- A pair of these, at the top and bottom of an upright shaft, carries a loose roller that evens out the pull in stretch film. 600 a year.
- From the shaft's axis, with the first direction toward the roller: shaft 16 in diameter at 0; roller on an M5 screw at 50; a 12 mm peg for the return spring at 45 out, turned 95 degrees from the roller, on the upper arm only.
- A fixed 10 mm slotted spring pin, standing 10 out of the machine's base, 27 from the axis, must limit the lower arm's swing to 30 degrees, centred on the roller's direction.
- Film loops round the roller, so a pull of 150 N loads it with 300 N, shared by both arms.
- It swings at every corner of every load.

Each arm sees 150 N at 50 mm, only 7.5 N m, so stiffness and good holes matter more than strength. Flat 5 mm S235 is enough, and it welds to the shaft. The peg is needed only above and the stop only below, but one laser-cut blank with every hole keeps the pair identical and in line.

The plate is an L. One leg reaches 61 toward the roller, the other 56 toward the spring peg. The shaft hole is 16.2 and the peg hole 12.2, loose enough to assemble and tight enough to weld.

The stop is a curved slot in the longer leg, 11.2 wide round the 10 pin. Its centreline spans 28.8 degrees; the pin's play adds 0.8 to 1.5, so the swing comes to 30, give or take 0.4. The leg widens to about 39 there, which leaves some 7 of steel on each side of the slot. Bending stress at that section is about 4 MPa.

The slot's width suits the spring pin. Such a pin is 10.5 to 10.8 across before it is driven in, and the end that stands free stays near that. A slot of 10.4, enough for a solid 10 mm pin, would be up to 0.4 too narrow, and the arm could jam. At 11.2 the slot leaves the widest pin 0.2 on each side.

CAD program (CadQuery, mm):

```python
"""Dancer arm."""

from math import cos, radians, sin
import cadquery as cq

plate_t = 5
clear = {3: 3.4, 4: 4.5, 5: 5.5, 6: 6.6, 8: 9, 10: 11, 12: 13}  # ISO 273 clearance holes
stop_pin_d = 10  # nominal; a slotted spring pin's free end is up to 0.8 more
dancer_arm = 50
dancer_swing = 30
dancer_stop_r = 27
tail_arm = 45
tail_angle = 95


def polar(r, angle, centre=(0, 0)):
    return (centre[0] + r * cos(radians(angle)), centre[1] + r * sin(radians(angle)))


# (x, y, corner radius)
outline = [(-15, -15, 14), (36, -20, 14), (dancer_arm + 11, -11, 9), (dancer_arm + 11, 11, 9), (36, 20, 10), (9, 20, 6), (8, tail_arm + 11, 10), (-16, tail_arm + 11, 10)]

arm = cq.Workplane("XY").polyline([(x, y) for x, y, r in outline]).close().extrude(plate_t)
for x, y, r in outline:
    arm = arm.edges(cq.selectors.NearestToPointSelector((x, y, plate_t / 2))).fillet(r)

arm = (
    arm.faces(">Z").workplane(origin=(0, 0, plate_t))
    .pushPoints([(0, 0)]).hole(16.2)
    .pushPoints([(dancer_arm, 0)]).hole(clear[5])
    .pushPoints([polar(tail_arm, tail_angle)]).hole(12.2)
)

# arc slot for the stop pin
slot_w = stop_pin_d + 1.2
slot_end = dancer_swing / 2 - 0.6
r_in = dancer_stop_r - slot_w / 2
r_out = dancer_stop_r + slot_w / 2
slot = (
    cq.Workplane("XY")
    .moveTo(*polar(r_in, -slot_end))
    .threePointArc((r_in, 0), polar(r_in, slot_end))
    .threePointArc(
        (
            polar(dancer_stop_r, slot_end)[0] - slot_w / 2 * sin(radians(slot_end)),
            polar(dancer_stop_r, slot_end)[1] + slot_w / 2 * cos(radians(slot_end)),
        ),
        polar(r_out, slot_end),
    )
    .threePointArc((r_out, 0), polar(r_out, -slot_end))
    .threePointArc(
        (
            polar(dancer_stop_r, -slot_end)[0] - slot_w / 2 * sin(radians(slot_end)),
            polar(dancer_stop_r, -slot_end)[1] - slot_w / 2 * cos(radians(slot_end)),
        ),
        polar(r_in, -slot_end),
    )
    .close()
    .extrude(plate_t)
)

result = arm.cut(slot)
```
